- Holds the inner ears of two servos that lie end to end on a robot's chassis plate.
- Datum: on the plate's top, in the servos' mounting plane, midway between them.
- Servo ear holes: 4.4 mm, at 4.45 mm each side, 5.5 and 15.5 mm above the plate. The ears are 2.5 mm thick and lie in front of the mounting plane.
- The cases run back from that plane on both sides, 18 mm apart.
- Plate: 3 mm thick, with 3.4 mm holes at 4.5 mm each side, 13 mm behind the mounting plane, reached from below.
- Load: each servo's push rod pulls sideways at stall with 33 N when the 12 mm horn is upright, and with up to 59 N at the end of the leg's swing, where the horn leans 48 degrees and the rod's lever is only 6.7 mm; another bracket shares it at the outer ears.
- Indoor use; two a year.

Four ear screws and two plate screws meet at a right angle, which is what stock angle already gives. A length of 20 x 20 x 3 mm 6063-T6 is sawn off, drilled and tapped; nothing else needs cutting.

The length is 17.5 mm, so the piece stands between the cases with 0.25 mm at each end. The 20 mm upright leg reaches 3 mm of metal past the upper threads. The lower threads clear the top of the foot by 1 mm.

All six holes are tapped M3 right through the 3 mm wall, which gives six turns of thread. That avoids loose nuts between the two cases. An M3 x 6 screw suits both faces: it passes the 2.5 mm ear or the 3 mm plate and still fills the thread.

The part in OpenSCAD (millimetres):

```openscad
// Centre angle.

$fn = 96;

M3 = 3;
// standard servo, mounted hard, without grommets: flange screws clamp the bare ears
STANDARD_LENGTH = 40.4;
STANDARD_PITCH = 49.5;
STANDARD_ROWS = [-5, 5];
SERVO_PLAY = 0.5;
WINDOW_L = STANDARD_LENGTH + SERVO_PLAY;
PLATE_TOP = 80;
SERVO_X = 29.2;  // middle of a lying servo
SWING_Z = 90.5;
ANGLE_LEG = 20;
ANGLE_T = 3;
ANGLE_SCREW = 13;
CENTRE_SCREW_X = 4.5;
ANGLE_INNER = SERVO_X - WINDOW_L / 2;
EAR_X = SERVO_X - STANDARD_PITCH / 2;
width = 2 * ANGLE_INNER;
eps = 0.01;

// A hole of diameter d, up from the origin.
module bore(d, depth) {
    translate([0, 0, -eps])
        cylinder(d = d, h = depth + 2 * eps);
}

module angle_holes(ears, feet) {
    for (x = ears, row = STANDARD_ROWS)
        translate([x, 0, SWING_Z - PLATE_TOP + row])
            rotate([-90, 0, 0])
                bore(M3, ANGLE_T);
    for (x = feet)
        translate([x, ANGLE_SCREW, 0])
            bore(M3, ANGLE_T);
}

module angle() {
    difference() {
        rotate([90, 0, 90])
            linear_extrude(width, center = true)
                union() {
                    square([ANGLE_LEG, ANGLE_T]);
                    square([ANGLE_T, ANGLE_LEG]);
                }
        angle_holes([-EAR_X, EAR_X], [-CENTRE_SCREW_X, CENTRE_SCREW_X]);
    }
}

angle();
```
